A servo motor stands shaft-down on a robot arm's deck, over the reducer that it drives. The deck's opening is much larger than the motor's flange, so a piece is needed between them.

Datum: the deck's top face, on the motor's axis. The opening is Ø164 H7 through a 24 mm deck, with a recess Ø196.6 × 10 mm at the top and six M5 threads on Ø180 in its floor. Below the deck, 44 mm of height is free.

The motor is 110 mm square with its corners cut to Ø148, and has a Ø95 × 5 mm pilot and four M8 screws on Ø130. Its flange must sit 14 mm below the deck. The reducer's input gear centres the motor, so the joint to the deck has to allow a little sideways shift before tightening.

Peak torque is 9.6 N m. Nothing may stand above the deck. Quantity: 300 a year.

Everything here is round about one axis, so it is a turned ring, cut from a slice of 6061-T6 bar. The torque is small; what counts is that the motor's seat lies parallel to the rim's underside, which bears on the deck.

The rim is Ø196 × 10 mm and fills the deck's recess flush. Six counterbored holes sink the M5 heads. The spigot is Ø163.8 in the Ø164 opening: 0.2 mm of play, enough for the motor to find its centre in the gear before the rim is tightened.

Inside, a Ø152 well takes the motor down 14 mm and clears its corners by 2 mm all round. The floor is 14 mm thick, which gives the four M8 threads 1.75 diameters of depth, and is bored to Ø95 for the pilot. The ring ends 28 mm below the deck's face, well inside the free space.

The model, in OpenSCAD:

```openscad
// Motor adapter.

$fn = 96;

LEAD_IN = 0.5;
WIDE_FIT = 0.2;  // play of a spigot or rail that its seat only guides in, and that is aligned before it is screwed down
EDGE_BREAK = 0.5;
CLEAR = 5.5;  // M5
COUNTERBORE = [10, 5.5];  // diameter and depth
ADAPTER_RIM = [196, 10];  // diameter and thickness
ADAPTER_D = 164;
ADAPTER_BORE = 152;
ADAPTER_SINK = 14;
ADAPTER_FLOOR = 14;
ADAPTER_PCD = 180;

// An AC servo motor's standard flange
J2_SERVO_PCD = 130;
J2_SERVO_SCREW = 8;
J2_SERVO_PILOT = 95;

ADAPTER_Z = -ADAPTER_SINK - ADAPTER_FLOOR;
ADAPTER_R = (ADAPTER_D - WIDE_FIT) / 2;  // the motor centres itself in the reducer's input before the rim is screwed down
ADAPTER_OUTSIDE = [
    [ADAPTER_R - LEAD_IN, ADAPTER_Z],
    [ADAPTER_R, ADAPTER_Z + LEAD_IN],
    [ADAPTER_R, -ADAPTER_RIM[1]],
    [ADAPTER_RIM[0] / 2, -ADAPTER_RIM[1]],
    [ADAPTER_RIM[0] / 2, -EDGE_BREAK],
    [ADAPTER_RIM[0] / 2 - EDGE_BREAK, 0]
];
ADAPTER_INSIDE = [
    [ADAPTER_BORE / 2 + EDGE_BREAK, 0],
    [ADAPTER_BORE / 2, -EDGE_BREAK],
    [ADAPTER_BORE / 2, -ADAPTER_SINK],
    [J2_SERVO_PILOT / 2 + LEAD_IN, -ADAPTER_SINK],
    [J2_SERVO_PILOT / 2, -ADAPTER_SINK - LEAD_IN],
    [J2_SERVO_PILOT / 2, ADAPTER_Z]
];

eps = 1;

module ring(d, count, start = 0) {
    for (k = [0 : count - 1])
        rotate([0, 0, start + 360 * k / count])
            translate([d / 2, 0, 0])
                children();
}

// A through hole, down from z = 0
module hole(d, depth) {
    translate([0, 0, -depth - eps])
        cylinder(d = d, h = depth + 2 * eps);
}

module screw_hole(depth) {
    hole(CLEAR, depth);
    translate([0, 0, -COUNTERBORE[1]])
        cylinder(d = COUNTERBORE[0], h = COUNTERBORE[1] + eps);
}

difference() {
    rotate_extrude($fn = 360)
        polygon(concat(ADAPTER_OUTSIDE, ADAPTER_INSIDE));

    // rim holes
    ring(ADAPTER_PCD, 6, 30)
        screw_hole(ADAPTER_RIM[1]);

    // motor taps
    translate([0, 0, -ADAPTER_SINK])
        ring(J2_SERVO_PCD, 4, 45)
            hole(J2_SERVO_SCREW, ADAPTER_FLOOR);
}
```
